The video module in a drone's belly gives off 1.5 W and has to shed it to the outside air at up to 40 °C. Take as zero the tops of two 3.2 mm bosses on the ABS belly cover, 17 mm apart across the craft. The module's feet end at +1.0 above these bosses, and its 10 x 10 mm processor faces down at +1.8, with a 1 mm thermal pad that wants squeezing by a fifth; 1.4 mm screws pass from the module into the bosses. The cover's skin lies from -3.4 to -4.5 and may be opened where needed, and the ground is at -14.5. There is room for 24.6 mm across and 19 mm along the craft. We build 100,000 a year.

Heat has to cross the cover, so metal must pass through it. A finned aluminium extrusion gives the whole section at once; it is sawn to 18 mm, drilled and anodised black, which helps it radiate.

The base is 23.8 mm wide and 1 mm thick. It fills the space between bosses and module feet and leaves 0.8 mm for the pad. Two 1.6 mm holes let the module's own screws clamp it.

Seven fins, 1 mm thick and 11 mm high, hang through the cover and end 3.5 mm above the ground. Five stand 2.9 mm apart in the middle and one at each edge, which leaves 4.6 mm for each 3.2 mm boss between them.

Some 1,850 mm² of fin lies outside. At an assumed 30 W/m²K in flight, 1.5 / (30 × 0.00185) is a rise of 27 K. In air at 40 °C that makes 67 °C. Five fins 9 mm high put only some 950 mm² outside, for a rise of 53 K and fins at 93 °C: the ABS bosses soften at about that heat, and the fins burn a finger at a touch. Standing still it will be hotter, and that needs a test. At some 10 W/m²K even the seven fins shed only 10 × 0.00185 × 30 = 0.56 W at 70 °C, so the video module's designer is asked to have it cut its own power, here from 1.5 W to some 0.56 W, to hold them there. Metal at 67 to 70 °C still burns a finger that rests on it for more than about a second, so the belly cover's designer is asked for a hot-surface mark just behind the fins, 8 mm high and printed in yellow.

The model, in FreeCAD:

```python
"""Heat spreader."""

import math
import FreeCAD as App
import Part
from FreeCAD import Vector

VIDEO_SCREWS = 17
SPREADER = (23.8, 18, 1)
FIN, FIN_PITCH, FIN_COUNT = (1, 11), 2.9, 5  # in the middle, and one more at each edge; they hang in the open air under the belly


def outline(points, y=0.0):
    """The outline of a square-cornered section; each corner with its radius as start, middle and end of an arc."""
    spots = [Vector(x, y, z) for x, z, r in points]
    corners = []
    for k, (x, z, r) in enumerate(points):
        tip = spots[k]
        back = (spots[k - 1] - tip).normalize()
        ahead = (spots[(k + 1) % len(spots)] - tip).normalize()
        middle = tip + (back + ahead) * (r * (1 - math.sqrt(0.5)))
        corners.append((tip + back * r, middle, tip + ahead * r))
    edges = []
    for corner, following in zip(corners, corners[1:] + corners[:1]):
        edges.append(Part.Arc(*corner).toShape())
        edges.append(Part.LineSegment(corner[-1], following[0]).toShape())
    return Part.Wire(edges)


def spreader_section():
    """The extruded section, as (x, z) with the corners' radii: a base, and fins under it."""
    (thick, high), edge = FIN, (SPREADER[0] - FIN[0]) / 2
    points = []
    for x in (-edge, *[(k - (FIN_COUNT - 1) / 2) * FIN_PITCH for k in range(FIN_COUNT)], edge):
        points += [(x + side * thick / 2, z, 0.4) for side, z in ((-1, 0), (-1, -high), (1, -high), (1, 0))]
    return [*points[1:-1], (SPREADER[0] / 2, SPREADER[2], 0.4), (-SPREADER[0] / 2, SPREADER[2], 0.4)]


spreader = Part.Face(outline(spreader_section(), -SPREADER[1] / 2)).extrude(Vector(0, SPREADER[1], 0))
for x in (-VIDEO_SCREWS / 2, VIDEO_SCREWS / 2):
    spreader = spreader.cut(Part.makeCylinder(0.8, SPREADER[2], Vector(x, 0, 0)))

result = spreader
Part.show(result)
```
